A floor-standing dry-type transformer, built 2,000 a year, needs a base that carries 113 kg of core and coils, survives a 3 g bump, admits at least 400 cm² of cooling air from below and keeps out a 12 mm finger. Measured from the floor at the plan centre, M10 mount bolts stand at x ±218, y ±79 mm on a surface at z 83.5 mm, M12 anchors at x ±215, y ±184 mm, and M6 earth bolts at (235, -116), (-222, -135) and (-222, -170) mm; the last two hold cable lugs with heels 21 mm wide, 2.5 mm thick and 2 mm deep, 10.75 mm towards -x. Side panels meet it at x ±252.5 mm with M6 screws at y ±186, z 15 and 70 mm; covers meet it at y ±203 mm, between flanges 454 mm apart, each with an M6 screw at x 0, z 95 mm, driven from outside.

Frame, air inlet and finger guard are one 3 mm S235 sheet, turret punched, bent and powder coated. The seats under the earth lugs and round the earth bolts and side screws are masked, since powder would insulate these earth joints. The deck folds down into legs and inward into 50 mm feet with 14 mm anchor holes.

The mounts sit 31.5 mm inside the legs, which keeps bending low. Half the weight, 554 N x 31.5 mm over 394 x 3²/6 = 591 mm³, gives 30 MPa, and about 90 MPa at 3 g, against a yield of 235 MPa. Across the slots only 94 mm of flat deck is left, but there the upturned edges at front and rear, with a section modulus of about 1,000 mm³ together, take the same moment at 17 MPa, or 52 MPa at 3 g.

Air enters through 84 slots of 50 x 11 mm, about 440 cm² and too narrow for the finger. At front and rear the deck turns up into lips 451 mm wide, which fit between the side panels' flanges. An 8.7 mm hole in each lip takes a clinch nut, since no hand can hold a loose nut behind a closed cover. Two 24 x 3 mm slots catch the lugs' heels and stop them turning. The feet also have four pallet slots.

CAD program (CadQuery, mm):

```python
"""Base. Slotted deck on two legs with inward feet. Origin: on the floor, under the middle."""

import cadquery as cq

WIDTH = 508
DEPTH = 406
PANEL_T = 1.5  # sides, covers and lid; steel sheet is bent at an inside radius of its thickness
CASE_THREAD = 6
BAFFLE_W = 451
COVER_SCREW_Z = 95
FOOT_W = 50
BASE_T, DECK_Z = 3, 83.5  # core and coils stress the deck to 30 MPa at rest and 90 in a bump of 3 g, of the 235 at which it yields
BASE_LIP_Z = 107  # top of the lips behind the covers
BASE_SCREW_Y, BASE_SCREW_ZS = 186, (15, 70)
ANCHOR_D, ANCHOR_X, ANCHOR_Y = 14, 215, 184  # for M12 or 1/2 in floor anchors
PALLET_SLOT, PALLET_X, PALLET_Y = (20, 12), 229, 154
VENT_SLOT, VENT_PITCH, VENT_COUNT = (50, 11), (24, 62), (14, 6)
SUPPORT_BOLT_X = 190
MOUNT_X, MOUNT_Y = 218, 79  # close to the legs of the base
LUG_TANG = 18
LUG_R = 0.5
HEEL_W = 2.5
HEEL_SLOT = (24, 3)
EARTH_LUG_X, EARTH_LUG_YS = -222, (-135, -170)
STRAP_Y = -116
STRAP_RUN = 45
CLEAR = {6: 6.6, 8: 9, 10: 11}
CLINCH_HOLE = 8.7
BOTH = (-1, 1)
BASE_W, BASE_D = WIDTH - 2 * PANEL_T, DEPTH - 4 * BASE_T
LEG_HOLES = [(end * BASE_SCREW_Y, z) for end in BOTH for z in BASE_SCREW_ZS]
HEEL_X = -LUG_TANG / 2 - LUG_R - HEEL_W / 2
STRAP_FOOT = (SUPPORT_BOLT_X + STRAP_RUN, STRAP_Y)
EARTH_HOLES = [STRAP_FOOT, *[(EARTH_LUG_X, y) for y in EARTH_LUG_YS]]
HEEL_SLOTS = [(EARTH_LUG_X + HEEL_X, y) for y in EARTH_LUG_YS]

# Across: foot, leg, deck, leg, foot
legs = (
    cq.Workplane("XY")
    .box(BASE_W, BASE_D, DECK_Z, centered=(True, True, False))
    .edges("|Y")
    .fillet(2 * BASE_T)
    .faces("|Y")
    .shell(-BASE_T)
    .cut(cq.Workplane("XY").box(BASE_W - 2 * FOOT_W, BASE_D, BASE_T, centered=(True, True, False)))
)

# Front to back: lip, deck, lip
lips = (
    cq.Workplane("XY", origin=(0, 0, DECK_Z - BASE_T))
    .box(BAFFLE_W, DEPTH, BASE_LIP_Z - DECK_Z + BASE_T, centered=(True, True, False))
    .edges("|X and <Z")
    .fillet(2 * BASE_T)
    .faces("|X or >Z")
    .shell(-BASE_T)
)

base = legs.union(lips)

# air inlet, mounts, earth bolts and the heels of the earth lugs
base = (
    base.copyWorkplane(cq.Workplane("XY", origin=(0, 0, DECK_Z)))
    .rarray(*VENT_PITCH, *VENT_COUNT)
    .slot2D(*VENT_SLOT, angle=90)
    .rarray(2 * MOUNT_X, 2 * MOUNT_Y, 2, 2)
    .circle(CLEAR[10] / 2)
    .pushPoints(EARTH_HOLES)
    .circle(CLEAR[6] / 2)
    .pushPoints(HEEL_SLOTS)
    .slot2D(*HEEL_SLOT, angle=90)
    .cutBlind(-BASE_T)
)

# anchor holes and pallet slots
base = (
    base.copyWorkplane(cq.Workplane("XY"))
    .rarray(2 * ANCHOR_X, 2 * ANCHOR_Y, 2, 2)
    .circle(ANCHOR_D / 2)
    .rarray(2 * PALLET_X, 2 * PALLET_Y, 2, 2)
    .slot2D(*PALLET_SLOT, angle=90)
    .cutBlind(BASE_T)
)

# for the sides
base = (
    base.copyWorkplane(cq.Workplane("YZ"))
    .pushPoints(LEG_HOLES)
    .circle(CLEAR[CASE_THREAD] / 2)
    .cutThruAll()
)

# nuts for the covers
base = (
    base.copyWorkplane(cq.Workplane("XZ"))
    .pushPoints([(0, COVER_SCREW_Z)])
    .circle(CLINCH_HOLE / 2)
    .cutThruAll()
)

result = base
```
